On a small walking robot, two flat feet, one on each side, are carried round a circle of 33 mm radius. This undriven part links both feet to one axle in the body and keeps them in step. Measured from the robot's middle plane, its bearing in the body reaches 19.5 mm to each side: a half-round seat 7.4 mm across, open on top and closed later by a cap. Seat and cap have a 0.4 mm chamfer round the bore at both ends.

Each foot lies between 31.3 and 34.9 mm, with a 5.3 mm pivot hole and a recess 7.6 mm wide and 0.4 mm deep outside. The feet sweep over the axle's ends and must come off with a hex key. Allow 25 N along each side's crank when someone leans on the robot, and 10 N sideways at each foot pivot. It turns at up to 160 rpm, greased, indoors. We make 100 a year.

Because the seat opens upward, axle and both cranks can be one piece, and the feet cannot lose step. It is PETG, printed solid and lying on the cranks' flanks, so the layers run along journal and cranks. A flat 0.6 mm deep under the journal takes the print supports, away from the running face.

The journal is 7 mm, with 9.6 mm shoulders that leave 0.4 mm a side. A load of 25 N about 14 mm outside the seat gives about 10 MPa in it. The cranks are 3.6 mm thick and taper from 9.6 to 6 mm; 10 N sideways over 28 mm gives about 15 MPa at the root.

Each tip carries a 5 mm spigot that goes right through the foot and ends 0.2 mm above the recess. Its hole is printed, then tapped M3, so a screw can clamp on its end while the foot stays free. A 0.6 mm collar holds the foot off the crank.

The part in OpenSCAD (millimetres):

```openscad
// Arm. The U-shaped idler: an axle along x with a crank toward -y at each end. The cranks' rear flanks lie level, underneath.

$fn = 96;
EPS = 0.01;

CRANK = 33;  // from the axle's centre to the foot pivot's
M3_PILOT = 2.5;
EDGE = 0.3;
BODY_W = 39;
JOURNAL_D = 7;
JOURNAL_FILLET = 0.6;
JOURNAL_FLAT = 0.6;
SHOULDER_D = 9.6;
SHOULDER_GAP = 0.4;
ARM_OUT = 30.5;  // outer faces from the middle
ARM_T = 3.6;
TIP_D = 6;
ARM_EDGE = 0.7;  // the idlers' rounded edges
SEAM = 0.25;  // the step across each shoulder's end
ARM_LEAN = asin((SHOULDER_D - TIP_D) / 2 / CRANK);
SPIGOT_D = 5;  // the tip goes on through the foot
COLLAR_D = 7.4;
COLLAR_H = 0.6;
FOOT_T = 3.6;
PIVOT_FLOAT = 0.2;
RECESS_DEPTH = 0.4;
FOOT_IN = ARM_OUT + COLLAR_H + PIVOT_FLOAT;
FOOT_OUT = FOOT_IN + FOOT_T;
SPIGOT_END = FOOT_OUT - RECESS_DEPTH + PIVOT_FLOAT;
SPIGOT_L = SPIGOT_END - ARM_OUT;

shoulder_x = BODY_W / 2 + SHOULDER_GAP;

function arc(x, y, r, from, to, steps = 12) =
    [for (i = [0:steps]) let (a = from + (to - from) * i / steps) [x + r * cos(a), y + r * sin(a)]];

// A disc with rounded edges, its top at z = 0.
module eye(d) {
    rotate_extrude()
        polygon(concat(
            [[0, -ARM_T]],
            arc(d / 2 - ARM_EDGE, ARM_EDGE - ARM_T, ARM_EDGE, -90, 0),
            arc(d / 2 - ARM_EDGE, -ARM_EDGE, ARM_EDGE, 0, 90),
            [[0, 0]]
        ));
}

// The pin that a foot turns on, standing on the crank's outer face; a collar at its root keeps the foot off the crank.
module spigot() {
    r = SPIGOT_D / 2;
    bead = (COLLAR_D - TIP_D) / 2;
    rotate_extrude()
        polygon([
            [0, -bead - EDGE], [TIP_D / 2 - EDGE, -bead - EDGE],
            [COLLAR_D / 2, 0], [COLLAR_D / 2, COLLAR_H],
            [r + EDGE, COLLAR_H], [r, COLLAR_H + EDGE],
            [r, SPIGOT_L - EDGE], [r - EDGE, SPIGOT_L], [0, SPIGOT_L]
        ]);
}

// The crank toward -y, its outer face at z = 0.
module crank() {
    difference() {
        union() {
            difference() {
                // straight flanks tangent to the root and to the tip's eye
                hull() {
                    eye(SHOULDER_D);
                    translate([0, -CRANK, 0]) eye(TIP_D);
                }
                translate([-SHOULDER_D, 0, -SEAM])
                    cube([2 * SHOULDER_D, SHOULDER_D, 2 * SEAM]);
            }
            translate([0, -CRANK, 0]) spigot();
        }
        // printed at the core size, then tapped M3
        translate([0, -CRANK, -ARM_T - EPS])
            cylinder(d = M3_PILOT, h = SPIGOT_L + ARM_T + 2 * EPS);
    }
}

// Half of the journal, filleted into the shoulder, along z.
module axle() {
    shoulder_end = ARM_OUT - ARM_T / 2;
    rotate_extrude()
        polygon(concat(
            [[0, -EPS], [JOURNAL_D / 2, -EPS]],
            arc(JOURNAL_D / 2 + JOURNAL_FILLET, shoulder_x - JOURNAL_FILLET, JOURNAL_FILLET, 180, 90),
            [[SHOULDER_D / 2, shoulder_x], [SHOULDER_D / 2, shoulder_end], [0, shoulder_end]]
        ));
}

module half_arm() {
    flat_l = 2 * (shoulder_x - JOURNAL_FILLET);
    difference() {
        rotate([ARM_LEAN, 0, 0]) rotate([0, 90, 0]) {
            axle();
            translate([0, 0, ARM_OUT]) crank();
        }
        // the collar ends at the flank, and a flat under the journal keeps the print's supports off its running face
        translate([ARM_OUT - ARM_T / 2, -CRANK - COLLAR_D, -SHOULDER_D / 2 - 1])
            cube([ARM_T, 2 * COLLAR_D, 1]);
        translate([-flat_l / 2, -JOURNAL_D / 2, JOURNAL_FLAT - JOURNAL_D / 2 - 1])
            cube([flat_l, JOURNAL_D, 1]);
    }
}

union() {
    half_arm();
    mirror([1, 0, 0]) half_arm();
}
```
